In a floor trough, the upper run of an energy chain slides partly on its own lower run and partly on raised shelves. This part leads it from one to the other. Heights count from the trough's inside floor. Over one 2,000 mm length of trough the sliding surface must climb from 60 mm to 148 mm. The trough is 196 mm wide inside, between two separate side sheets that the screws draw against the ramp. M6 screws come through both its walls from outside, 88 mm up, at 125 and 875 mm from the middle of the length toward the high end. The chain is 190 mm wide and weighs under 10 kg a metre with its cables. It slides both ways all day, so no edge or screw may catch it. Fifteen are needed a year.

A climb of 88 mm in 2,000 mm is a slope of 2.5 degrees, gentle enough for the chain to slide up without a kink. The ramp is an upturned channel of 2 mm galvanised sheet, laser-cut with three bends. Its top is plain, 196 mm wide, and rounded into the skirts at both edges, so nothing catches the chain there. A plain low end would catch it: its square-cut edge would stand 0.35 mm above the lower run from which the chain slides up. So the last 20 mm of the top are bent down by 30 degrees, into a lip whose edge lies almost 10 mm below the top of the lower run. The skirts are cut back 25 mm at that end, 5 mm past the lip's bend, so that it can be bent without tearing them. The lip is 186 mm wide. Beside it the side bends end no higher than the top, and the lip has lifted the chain to that height before it reaches them.

The skirts taper with the slope and end 3 mm above the trough's floor, so the ramp hangs from its screws and doesn't rock on an uneven sheet. They also stiffen the low half, which overhangs the nearest screws.

Holes of 8.7 mm in the skirts take clinch nuts, because nobody can hold a nut under the ramp once it is in place. The fixings are all in the high half, where the skirt is deep enough for a nut below the bend. The ramp is 1,984 mm long, with its high end square to the slope. That leaves 11 mm at the lip and 8 mm at the high end of the top, but only 1.6 mm at the foot of the high end.

CAD program (build123d, mm):

```python
"""Glide ramp. Leads the upper run from the top of the lower run onto the glide shelves.
Drawn level, from the middle of its top, with x toward the high end. The trough's own heights count here from its underside, 2 below its inside floor."""

import math
from build123d import *

TROUGH_L = 2000
TROUGH_W = 200
TROUGH_H = 215
TROUGH_T = 2
TROUGH_HOLES_X = range(-875, 900, 250)
TROUGH_HOLES_Z = 90
NUT_HOLE = 8.7
GLIDE_W = TROUGH_W - 2 * TROUGH_T
GLIDE_H = 148
RAMP_SCREWS = [(TROUGH_HOLES_X[k], TROUGH_HOLES_Z) for k in (4, -1)]
CHAIN_H = 60
LIP_L, LIP_W, LIP_ANGLE, LIP_RELIEF = 20, 186, 30, 5  # the lip at the low end, and how far from its bend the skirts end
HIGH = (Align.CENTER, Align.CENTER, Align.MAX)


def facing(way, at):
    """The plane at that coordinate which looks along way. Spots on it are given as (x, y), (x, z) or (y, z), through on()."""
    normal = Vector([(1 if way[0] == "+" else -1) * (way[1] == k) for k in "xyz"])
    return Plane(origin=[at * (way[1] == k) for k in "xyz"], x_dir=(0, 1, 0) if way[1] == "x" else (1, 0, 0), z_dir=normal)


def on(plane, spots):
    flip = sum(plane.y_dir)
    return [plane.location * Pos(a, b * flip) for a, b in spots]


def holes(plane, spots, d, depth):
    with Locations(*on(plane, spots)):
        Cylinder(d / 2, depth, align=HIGH, mode=Mode.SUBTRACT)


def outline(corners, plane=Plane.XY):
    """A polygon; a corner with a third number is rounded by it."""
    flat = [c[:2] for c in corners]
    turn = sum(a[0] * b[1] - a[1] * b[0] for a, b in zip(flat, flat[1:] + flat[:1]))
    with BuildSketch(plane) as sketch:
        Polygon(*(flat if turn > 0 else flat[::-1]), align=None)
        for c in corners:
            if len(c) > 2:
                fillet(sketch.vertices().sort_by_distance((c[0], c[1], 0))[0], c[2])
    return sketch.sketch


def strip(line, t, r, plane=Plane.XY):
    """The section of a bent sheet, t thick about the middle line, with inside radius r."""
    points = [Vector(*p) for p in line]
    ways = [(b - a).normalized() for a, b in zip(points, points[1:])]
    sides = []
    for side in (1, -1):
        row = []
        for k, p in enumerate(points):
            a, b = ways[max(k - 1, 0)], ways[min(k, len(ways) - 1)]
            q = p + Vector(-a.Y - b.Y, a.X + b.X) * (side * t / 2 / (1 + a.dot(b)))
            row.append((q.X, q.Y, r if a.cross(b).Z * side > 0 else r + t) if 0 < k < len(ways) else (q.X, q.Y))
        sides += row[::side]
    return outline(sides, plane)


RAMP_ANGLE = math.degrees(math.atan((GLIDE_H - CHAIN_H) / TROUGH_L))
RAMP_AT = Pos(0, 0, TROUGH_T + (GLIDE_H + CHAIN_H) / 2) * Rot(0, -RAMP_ANGLE, 0)  # the middle of the ramp's top, in its length of trough

half, top = (GLIDE_W - TROUGH_T) / 2, -TROUGH_T / 2
with BuildPart() as p:
    extrude(strip([(-half, -GLIDE_H), (-half, top), (half, top), (half, -GLIDE_H)], TROUGH_T, 2.5, Plane.YZ), TROUGH_L / 2 - 7, both=True)
    with Locations(RAMP_AT.inverse() * Pos(0, 0, TROUGH_T + 3)):
        Box(2 * TROUGH_L, TROUGH_W, TROUGH_H, align=HIGH, mode=Mode.SUBTRACT)
    end, lean = 7 - TROUGH_L / 2, math.radians(LIP_ANGLE)
    bend = end + LIP_L
    with Locations((end, 0, 0)):
        Box(2 * (LIP_L + LIP_RELIEF), TROUGH_W, TROUGH_H, mode=Mode.SUBTRACT)
    lip = [(bend + LIP_RELIEF, top), (bend, top), (bend - LIP_L * math.cos(lean), top - LIP_L * math.sin(lean))]
    extrude(strip(lip, TROUGH_T, 2.5, Plane.XZ), LIP_W / 2, both=True)  # bent down, so that its edge can't catch the chain
    spots = [(RAMP_AT.inverse() * Pos(x, 0, z)).position for x, z in RAMP_SCREWS]
    holes(facing("+y", GLIDE_W / 2), [(spot.X, spot.Z) for spot in spots], NUT_HOLE, GLIDE_W)

result = p.part
```
